Between a heat sink's flat ledge and eight rectifier switches below it there is a gap of 0.4 mm, which must conduct heat. The switches are 5 x 6 mm on top, stand in a row 73 mm long and lose 2.3 W each. Soldering leaves their tops at slightly different heights, and they must not be pressed hard. The ledge is 73 mm long and 6.5 mm wide from its free edge to the stem. No more than 15 K may be lost across the gap. The pad has to stay in place while the sink is lowered onto the board. One goes into each power supply, 100,000 a year.

A soft, ceramic-filled silicone sheet follows the uneven tops where grease would leave gaps and a hard film would bridge them. I take it 0.5 mm thick, so the 0.4 mm gap squeezes it by a fifth: enough to touch every switch without loading the solder joints.

One strip of 73 x 6 mm covers the row, which is quicker to place than eight small pieces. It lines up with the ledge's free edge and stays 0.5 mm clear of the stem. Each switch has about 28 mm² under the pad. At 3 W/mK that makes 0.0004 / (3 x 0.000028) = 4.8 K/W, or 11 K at 2.3 W.

The strip is die-cut with 1 mm corners, which lift less easily than sharp ones, and is stuck to the ledge before the sink goes on.

The part in FreeCAD (millimetres):

```python
"""Gap pad. y = 0 is the middle of the sink's 5 mm stem; the ledge's free edge is at y = -9."""

import FreeCAD as App
import Part
from FreeCAD import Vector

SINK_FOOT = 5
OUTPUT_FINS = (73, 38, 6, -0.5)
SHOE = (-9, 3)
GAP_PAD_T = 0.5

y_min, y_max = SHOE[0], -SINK_FOOT / 2 - 0.5

pad = Part.makeBox(
    OUTPUT_FINS[0], y_max - y_min, GAP_PAD_T, Vector(-OUTPUT_FINS[0] / 2, y_min, 0)
)
upright = [e for e in pad.Edges if abs(e.tangentAt(e.FirstParameter).z) > 0.99]
result = pad.makeFillet(1, upright)

Part.show(result)
```
